This part forms the chest, top and back of a wind-up tin robot. Datum: middle of the torso's bottom edge; x back, y right, z up.

- Two side panels, inner faces at y ±17.8 with 0.3 mm fold radii, close over it. Their outline is 37.6 deep at the bottom, 35.2 at z 38.3, and 41 high with 2.7 chamfers, in 0.2 sheet.
- Their tabs, 1.8 wide, arrive at y ±15: on the chest 5, 18 and 31 up, on the back 5 and 27 up, on top at x ±8.5.
- Skirt tabs, 0.3 thick: x ±15.8, y ±9.
- Neck tabs: x ±5.3, y 0.
- Screen, centred 22.2 up: tabs at y ±6.8, 12.7 above and below centre.
- A bent 1.6 wire hooks into the back at y 13.2, 17 up. Its strap's tabs enter 35.8 up.
- The motor below is 30.1 deep and must pass.
- It carries motor and legs, 0.3 N.
- Shoulder rails and instrument details are wanted.
- 30,000 a year, printed flat.

One strip can make all three faces, so no seam crosses the visible front. I use 0.2 mm tinned DC01 steel, pierced, embossed and folded in a progressive die, which suits sheet printed flat.

The strip is 34.9 mm wide. Its edges end 0.35 mm short of the side panels, clear of their 0.3 mm fold radii. It lies 0.23 mm inside their outline, so their flanges close over it.

The side panels' tabs swing down into slots of 2.2 × 1.3 mm. The other tabs get slots 2.1 mm long. The wire's hole is 3.0 mm high by 1.7 mm wide, so that the bent end can be tipped in.

Each end turns inward as a 3.4 mm sill for the skirt's tabs. The sills leave about 30.3 mm between them for the 30.1 mm motor.

The shoulder rails stand at y ±12.8. Their sloping feet end about 0.45 mm from the tab slots. A raised panel, 21 × 18 mm and 0.6 mm high, stiffens the back.

The model, in FreeCAD:

```python
"""Torso wrap. Chest, top and back in one strip, with a sill at each end for the skirt."""

import math
import FreeCAD as App
import Part
from FreeCAD import Vector

TIN = 0.2
FOLD_R = 0.3  # inside radius of folds in tinplate
FOLD = FOLD_R + TIN
TAB_R = 0.12
SLOT_L, SLOT_W = 2.1, 0.5
TORSO_H, TORSO_W = 41.0, 36.0
WAIST_D, CHEST_D, CHAMFER = 37.6, 35.2, 2.7
SIDE_LIP = 2.3
WRAP_IN = TIN + 0.03  # the wrap lies this far inside the sides' flanges
WRAP_W, WRAP_R, WRAP_SILL = 34.9, 0.8, 3.4
WALL_LEAN = math.degrees(math.atan((WAIST_D - CHEST_D) / 2 / (TORSO_H - CHAMFER)))
CHEST_TABS, BACK_TABS, ROOF_TABS = (5.0, 18.0, 31.0), (5.0, 27.0), (-8.5, 8.5)  # of a side
LATCH_L = 2.2
LATCH_W = 1.3
RAIL_Y, RAIL_L, RIB_W, RIB_H = 12.8, 23.0, 0.8, 0.7
RIB_Y, RIB_UP, RIB_L = 11.0, 7.6, 6.6  # two ribs low on the back
PANEL_UP, PANEL_W, PANEL_L, PANEL_H = 25.0, 21.0, 18.0, 0.6  # raised panel on the back
DIALS_Y, DIAL_UP, DIAL_D, DIAL_H = (-11.8, -7.4, 7.4, 11.8), 4.4, 2.4, 0.4
SKIRT_D = 32.6
SKIRT_T, SKIRT_TAB_Y = 0.3, 9.0  # heavier sheet, as it carries the motor
SCREEN_UP = 22.2
SCREEN_L = 25.4
SCREEN_TAB_Y = 6.8
NECK_TAB_X = 5.5
MAST_D = 1.6
MAST_Y = 13.2
MAST_UP = 17.0
MAST_HOLE_L = 3.0
CLIP_UP = 37.2
CLIP_TAB_DOWN = 1.4
PLAY = 0.1


def shape(*corners):
    """A closed face through corners (x, y) or (x, y, blend radius)."""
    points = [Vector(*c[:2]) for c in corners]
    stops = []
    for k, (point, corner) in enumerate(zip(points, corners)):
        if len(corner) == 2:
            stops.append((point,))
            continue
        radius = corner[2]
        back = (points[k - 1] - point).normalize()
        ahead = (points[(k + 1) % len(points)] - point).normalize()
        half = back.getAngle(ahead) / 2
        reach = radius / math.tan(half)
        middle = point + (back + ahead).normalize() * (radius / math.sin(half) - radius)
        stops.append((point + back * reach, middle, point + ahead * reach))
    edges = []
    for k, stop in enumerate(stops):
        edges.append(Part.LineSegment(stops[k - 1][-1], stop[0]).toShape())
        if len(stop) == 3:
            edges.append(Part.Arc(*stop).toShape())
    return Part.Face(Part.Wire(edges))


def slot(length, width):
    """A face with round ends, of that overall length along x."""
    r = width / 2
    x = length / 2 - r
    return Part.Face(Part.Wire([
        Part.LineSegment(Vector(-x, -r, 0), Vector(x, -r, 0)).toShape(),
        Part.Arc(Vector(x, -r, 0), Vector(x + r, 0, 0), Vector(x, r, 0)).toShape(),
        Part.LineSegment(Vector(x, r, 0), Vector(-x, r, 0)).toShape(),
        Part.Arc(Vector(-x, r, 0), Vector(-x - r, 0, 0), Vector(-x, -r, 0)).toShape(),
    ]))


def inset(corners, by, closed=False):
    """The line through corners, moved to its left; blends keep their centres."""
    points = [Vector(*c[:2]) for c in corners]
    ways = [(b - a).normalize() for a, b in zip(points, points[1:] + points[:1])]
    moved = []
    for k, (point, corner) in enumerate(zip(points, corners)):
        before = ways[k - 1] if k or closed else ways[0]
        after = ways[k] if k < len(points) - 1 or closed else before
        spot = point + Vector(0, 0, 1).cross(before + after) * (by / (1 + before.dot(after)))
        moved.append((spot.x, spot.y, *(r - math.copysign(1, before.cross(after).z) * by for r in corner[2:])))
    return moved


def on(plane, x, y, turn=0):
    return plane * App.Placement(Vector(x, y, 0), App.Rotation(Vector(0, 0, 1), turn))


def slots(at, spots, thick=TIN, size=(SLOT_W, SLOT_L), sunk=TIN / 2):
    """Slots in the face at a plane, for tabs whose outer faces stand at spots (point, direction)."""
    hole = Part.makeBox(size[0], size[1], thick, Vector(-sunk - size[0] / 2, -size[1] / 2, -thick))
    return [hole.transformed(on(at, *point, heading).toMatrix()) for point, heading in spots]


def emboss(part, at, length, width, radius, height, thick=TIN):
    """Raises a flat top of that size from the face at a plane, with walls at 45 degrees."""
    if length == width == 2 * radius:
        foot = Part.Face(Part.Wire(Part.Circle(Vector(0, 0, 0), Vector(0, 0, 1), radius + height).toShape()))
    elif width == 2 * radius:
        foot = slot(length + 2 * height, width + 2 * height)
    else:
        x, y, r = length / 2 + height, width / 2 + height, radius + height
        foot = shape((-x, -y, r), (x, -y, r), (x, y, r), (-x, y, r))
    root = thick / 2  # straight part below the sloping walls
    foot.translate(Vector(0, 0, -root))
    form = foot.extrude(Vector(0, 0, height + root))
    form = form.makeChamfer(height, [e for e in form.Edges if e.CenterOfMass.z > height - 0.01])
    hollow = at * App.Placement(Vector(0, 0, -thick), App.Rotation())
    part = part.fuse(form.transformed(at.toMatrix())).removeSplitter()
    return part.cut(form.transformed(hollow.toMatrix()))


TORSO_LINE = [(WAIST_D / 2, 0), (CHEST_D / 2, TORSO_H - CHAMFER), (CHEST_D / 2 - CHAMFER, TORSO_H), (CHAMFER - CHEST_D / 2, TORSO_H), (-CHEST_D / 2, TORSO_H - CHAMFER), (-WAIST_D / 2, 0)]
WRAP_LINE = inset(TORSO_LINE, WRAP_IN, closed=True)


def leaning(half_depth, lean, way):
    """The outer face of a front (way -1) or back wall: y runs up it from z = 0."""
    c, s = math.cos(math.radians(lean)), math.sin(math.radians(lean))
    turn = App.Rotation(Vector(0, way, 0), Vector(-way * s, 0, c), Vector(way * c, 0, s), "ZXY")
    return App.Placement(Vector(way * half_depth, 0, 0), turn)


CHEST, BACK = (leaning(WAIST_D / 2, WALL_LEAN, way) * App.Placement(Vector(0, 0, -WRAP_IN), App.Rotation()) for way in (-1, 1))
ROOF = App.Placement(Vector(0, 0, TORSO_H - WRAP_IN), App.Rotation())
SCREEN_TABS = [((x, way * SCREEN_L / 2), 90 * way) for x in (-SCREEN_TAB_Y, SCREEN_TAB_Y) for way in (-1, 1)]
SKIRT_END = SKIRT_D / 2 - SKIRT_T - 0.03  # outer face of the skirt's front and back walls; the ends of its side walls are folded round them
SKIRT_TABS = [((way * SKIRT_END, y), 90 - 90 * way) for y in (-SKIRT_TAB_Y, SKIRT_TAB_Y) for way in (-1, 1)]
WRAP_FORMS = [  # face, length, width, corner radius and height of each emboss
    *[(on(ROOF, 0, y), RAIL_L, RIB_W, RIB_W / 2, RIB_H) for y in (-RAIL_Y, RAIL_Y)],
    *[(on(BACK, y, RIB_UP, 90), RIB_L, RIB_W, RIB_W / 2, RIB_H) for y in (-RIB_Y, RIB_Y)],
    (on(BACK, 0, PANEL_UP), PANEL_W, PANEL_L, 1.0, PANEL_H),
    *[(on(CHEST, y, DIAL_UP), DIAL_D, DIAL_D, DIAL_D / 2, DIAL_H) for y in DIALS_Y],
]

(waist, low), *shoulders, _ = WRAP_LINE
line = [(waist - WRAP_SILL, low), (waist, low, FOLD), *[(*p, WRAP_R) for p in shoulders], (-waist, low, FOLD), (WRAP_SILL - waist, low)]
latch_y = TORSO_W / 2 - SIDE_LIP - 0.05 - LATCH_W / 2

part = shape(*line, *inset(line, TIN)[::-1]).extrude(Vector(0, 0, WRAP_W))
part.translate(Vector(0, 0, -WRAP_W / 2))
part.rotate(Vector(0, 0, 0), Vector(1, 0, 0), 90)

holes = []
for wall, heights in ((CHEST, CHEST_TABS), (BACK, BACK_TABS)):
    holes += slots(wall, [((y, up), 0) for y in (-latch_y, latch_y) for up in heights], size=(LATCH_W, LATCH_L), sunk=0)
holes += slots(ROOF, [((x, y), 90) for x in ROOF_TABS for y in (-latch_y, latch_y)], size=(LATCH_W, LATCH_L), sunk=0)
holes += slots(ROOF, [((way * (NECK_TAB_X - TAB_R), 0), 90 - 90 * way) for way in (-1, 1)])
holes += slots(on(CHEST, 0, SCREEN_UP), SCREEN_TABS)
holes += slots(App.Placement(Vector(0, 0, low + TIN), App.Rotation()), SKIRT_TABS, sunk=SKIRT_T / 2)
holes += slots(BACK, [((MAST_Y, CLIP_UP - CLIP_TAB_DOWN), 0)], size=(MAST_D + 2 * TIN + 0.2, SLOT_L), sunk=0)
mast_hole = slot(MAST_HOLE_L, MAST_D + PLAY).extrude(Vector(0, 0, -TIN))
holes.append(mast_hole.transformed(on(BACK, MAST_Y, MAST_UP + (MAST_HOLE_L - MAST_D - PLAY) / 2, 90).toMatrix()))
part = part.cut(holes)

for form in WRAP_FORMS:
    part = emboss(part, *form)

result = part.removeSplitter()
Part.show(result)
```
